- Hangs an aileron on a wing along its whole upper edge, and seals the gap.
- The hinge line is straight and 800 mm long. Wing skin and aileron skin lie flush, with their edges about 2 mm apart; both are painted plastic, flat for at least 10 mm from the edge.
- Swing: 20° up and 20° down, many times a minute in flight.
- Load: the pushrod pulls or pushes with up to 110 N across the hinge.
- It lies in the airstream on top of the wing, so it should hardly stand out.
- Sun, rain, frost.
- The ends must stay clear of the aileron's end gaps, 2 mm each.
- Needed: 160 a year.

A row of pin hinges would need pockets in thin skins and leave the gap open. A flexible strip over the whole length does both jobs, with no play and nothing to oil.

I choose PET film 0.125 mm thick, in a UV-stabilised grade for outdoor use: plain PET turns brittle in the sun, and the aileron hangs on this strip alone. Bent through 20° over the 2 mm gap, its radius is 2 / 0.349 = 5.7 mm and the strain at its surface 0.0625 / 5.7 = 1.1%, which PET should stand for a long time; the life is to be tested. Thicker film would strain more in proportion.

The strip is 14 mm wide, so about 6 mm is bonded on each side. At 792 mm long it ends 4 mm short of the hinge line at both ends. The 110 N pull then averages only 110 / (792 × 0.125) = 1.1 MPa in the film.

It is a plain rectangle, laser-cut from sheet, and fits either wing.

The part in build123d (millimetres):

```python
"""Aileron hinge film."""

import math
from collections import namedtuple
from build123d import *

UP, DOWN = 1, -1
WING_Z = 450  # underside
SKIN = 0.5
WING_TOP = ((0, 4), (1.25, 6.3), (2.5, 7.5), (5, 9.1), (10, 11.1), (15, 12.3), (20, 13.1), (30, 13.5), (40, 13.2), (50, 12.1), (58, 10.8), (66, 9))
WING_BOTTOM = ((0, 4), (1.25, 2.2), (2.5, 1.7), (5, 1.1), (10, 0.5), (15, 0.2), (20, 0.05), (28, 0))
TAPER_X, JOINT_X, TIP_X = 300, 750, 2080
ROOT_LE, JOINT_LE, TIP_LE, ROOT_TE, TIP_TE = 100, 76, -32, -236, -212
AILERON_X, AILERON_HINGE, AILERON_THROW, AILERON_SERVO_X = (1050, 1850), 0.715, 20, 1130
END_GAP = 2
FILM_W = 14
FILM_T = 0.125
WING_FOIL = {UP: WING_TOP, DOWN: WING_BOTTOM}


def flat_slope(foil, way):
    u, v = foil[way][-1]
    return v / (100 - u)


def flat_point(foil, way, ahead, wall):
    """A point of the straight rear flank, so far ahead of the trailing edge and wall outside the mould line."""
    slope = flat_slope(foil, way)
    return Vector(ahead, slope * ahead + way * wall * math.hypot(1, slope))


Panel = namedtuple("Panel", "frame foil root tip span hinge throw servo_x")
WING = Plane.XY.offset(WING_Z + SKIN)
MIDDLE = Panel(WING, WING_FOIL, (0, ROOT_LE, ROOT_TE), (TAPER_X, ROOT_LE, ROOT_TE), None, None, None, None)
INNER = Panel(WING, WING_FOIL, MIDDLE.tip, (JOINT_X, JOINT_LE, ROOT_TE), None, None, None, None)
OUTER = Panel(WING, WING_FOIL, INNER.tip, (TIP_X, TIP_LE, TIP_TE), AILERON_X, AILERON_HINGE, AILERON_THROW, AILERON_SERVO_X)


def station(panel, x):
    """Trailing edge and chord at x."""
    t = (x - panel.root[0]) / (panel.tip[0] - panel.root[0])
    nose, tail = (a + t * (b - a) for a, b in zip(panel.root[1:], panel.tip[1:]))
    return tail, nose - tail


def flank_spot(panel, x, share, way, wall):
    """A point on a straight flank, at that share of the chord."""
    tail, chord = station(panel, x)
    p = flat_point(panel.foil, way, chord * (1 - share), wall)
    return Vector(x, tail + p.X, p.Y)


def hinge_length(panel):
    a, b = (flank_spot(panel, x, panel.hinge, UP, SKIN) for x in panel.span)
    return (b - a).length


panel = OUTER

with BuildPart() as film:
    with BuildSketch():
        with Locations((hinge_length(panel) / 2, 0)):
            Rectangle(hinge_length(panel) - 4 * END_GAP, FILM_W)
    extrude(amount=FILM_T)

result = film.part
```
